We need the plate that ties one section of a robot's floor track together; 600 a year, three to a track. Measure from the track's centreline and the plate's top face.

Fixed on top: two steel rail ledges, 110 wide, centred 302 either side, and a rack bar, 40 wide, centred 124 to the right. Fixed below: three steel box beams, 100 wide, centred at -307, 124 and 307. Nuts of the levelling jacks begin 382 from the centreline.

Sections repeat every 1,785 mm, and 4 mm must stay open between neighbouring plates. At the track's ends a stop plate is screwed to the ledges 12.5 above the top face, and its heel leans on this plate's end. A runaway carriage puts 31 kN on each of two buffers, 100 above the top face and 228 either side. Chips and coolant fall on it.

The plate has to join ledges and beams, and stand the heel of the end stop.

It is S235, which welds readily, laser-cut to a plain rectangle. The 714 mm width ends flush with the ledges' and outer beams' outer edges (302 + 55 = 357) and stays 25 mm short of the jack nuts. The length is 1,785 - 4 = 1,781 mm.

The heel sets the thickness. Each buffer pushes 87.5 mm above the screws, and the plate's mid-depth lies 22 mm below them, so the heel presses with 31 x 87.5 / 22 = 123 kN a side. On 19.05 mm plate, less its chamfers, and one ledge's width, that is 123,000 / (110 x 18) = 62 MPa, well under yield.

The ends are ground together with the ledges' after welding, so that the stop touches both, and stay unpainted. The top and bottom edges get a 0.5 mm chamfer for the hands that guide it. It weighs 190 kg, so a crane lifts it, by magnet or plate clamps. It has no holes: everything is welded on.

The model, in build123d:

```python
"""Deck. z = 0 is its underside, so the top face lies at z = 19.05; y runs along the track."""

from build123d import *

X, Y, Z = Vector(1, 0, 0), Vector(0, 1, 0), Vector(0, 0, 1)
WAY = {"X": X, "Y": Y, "Z": Z}


def point(place, *at):
    return (place * Pos(*at)).position


def heading(place, way):
    return point(place, way) - place.position


EDGE_BREAK = 0.5
SECTION = 1785
BED_HALF = 357
JOINT_GAP = 4  # between the ends of decks and ledges, and twice that between the beams
LEDGE_LENGTH = SECTION - JOINT_GAP
DECK = 19.05


def across(axis, level):
    return {"X": Plane.YZ.offset(level), "Y": Plane.XZ.offset(-level), "Z": Plane.XY.offset(level)}[axis]


def sketch(plane, outline):
    """A polygon on a plane; a third number rounds that corner."""
    with BuildSketch(plane, mode=Mode.PRIVATE) as drawn:
        Polygon(*[corner[:2] for corner in outline], align=None)
        for u, v, radius in (corner for corner in outline if len(corner) == 3 and corner[2] > 0):
            fillet(drawn.vertices().sort_by_distance((u, v, 0))[0], radius)
    return drawn.sketch


def oblong(width, height, radius=0, centre=(0, 0)):
    return [(centre[0] + u * width / 2, centre[1] + v * height / 2, radius) for u, v in ((-1, -1), (1, -1), (1, 1), (-1, 1))]


def pad(axis, outline, start, end, mode=Mode.ADD, place=Pos()):
    return extrude(place * sketch(across(axis, start), outline), end - start, dir=heading(place, WAY[axis]), mode=mode)


def break_edges(part, *faces):
    """Chamfers the edges round the outermost faces that look those ways ("+Z", "-Y")."""
    chamfer([edge for face in faces for edge in part.edges().group_by(Axis((0, 0, 0), WAY[face[1]]))[-1 if face[0] == "+" else 0]], EDGE_BREAK)


with BuildPart() as deck:
    pad("Z", oblong(2 * BED_HALF, LEDGE_LENGTH), 0, DECK)
    break_edges(deck, "+Z", "-Z")

result = deck.part
```
